Two infrared lamps (850 nm) light the view behind a home robot, and each shines out through one of these lenses, 80,000 a year in all. The lens closes a conical hole in the head's white shell, a sphere of 56 mm radius with a 2.1 mm wall: measured in from the outer surface along the hole's axis, the hole is 9.3 mm wide at 0.3 mm and narrows at 26° to the axis, down to 7.5 mm at 2.1 mm, and the lamp stands about 15 mm behind that. It must not fall or be pushed into the head, may stand no more than 0.5 mm proud, and gets touched and wiped indoors.

The lens has to pass 850 nm light and survive fingers and knocks. Clear polycarbonate does both, and a polished mould gives the finished surface.

The hole's cone does the locating. The lens has the same 26° flank, 0.06 mm smaller across, so it drops in from outside, centres itself and can't be pushed through. A film of glue on the flank holds it. Its flat back ends 2.1 mm deep, level with the inside of the wall.

Above the cone runs a straight land, 0.5 mm high and 8.2 mm across. It avoids a feather edge, and gives the mould a clean parting line and a place for the gate outside the light's path. The land's top lies 0.9 mm below the shell's surface, so the gate mark is sunk in the hole.

The front is a shallow dome, 6.7 mm across and 1.1 mm high, which ends 0.2 mm proud of the shell.

The part in build123d (millimetres):

```python
"""Rear lamp lens."""

import math
from build123d import *

DRAFT = 0.6
UP = (Align.CENTER, Align.CENTER, Align.MIN)
REAR_LAMP_D = 9.3
REAR_LAMP_FLARE = 26
REAR_LAMP_RIM = 0.9
LENS_LAND = 0.5


def lean(height, angle=DRAFT):
    return abs(height) * math.tan(math.radians(angle))


def lamp_cone(diameter, flare, low, high):
    """The lens's flared flank between two heights z, counted outward from the shell's surface; diameter is its width at z = -0.3."""
    radius = lambda z: diameter / 2 + lean(1, flare) * (z + 0.3)
    with BuildPart() as seat:
        with Locations((0, 0, low)):
            Cone(radius(low), radius(high), high - low, align=UP)
    return seat.part


diameter = REAR_LAMP_D
flare = REAR_LAMP_FLARE
rim = REAR_LAMP_RIM

with BuildPart() as lens:
    add(lamp_cone(diameter - 0.06, flare, -2.1, -rim - LENS_LAND))
    extrude(lens.faces().sort_by(Axis.Z)[-1], amount=LENS_LAND)
    with BuildSketch(Plane.XZ):
        with BuildLine():
            foot = 0.36 * diameter
            Polyline((0, 0.2), (0, -rim), (foot, -rim))
            TangentArc((0, 0.2), (foot, -rim), tangent=(1, 0))
        make_face()
    revolve(axis=Axis.Z)

result = lens.part
```
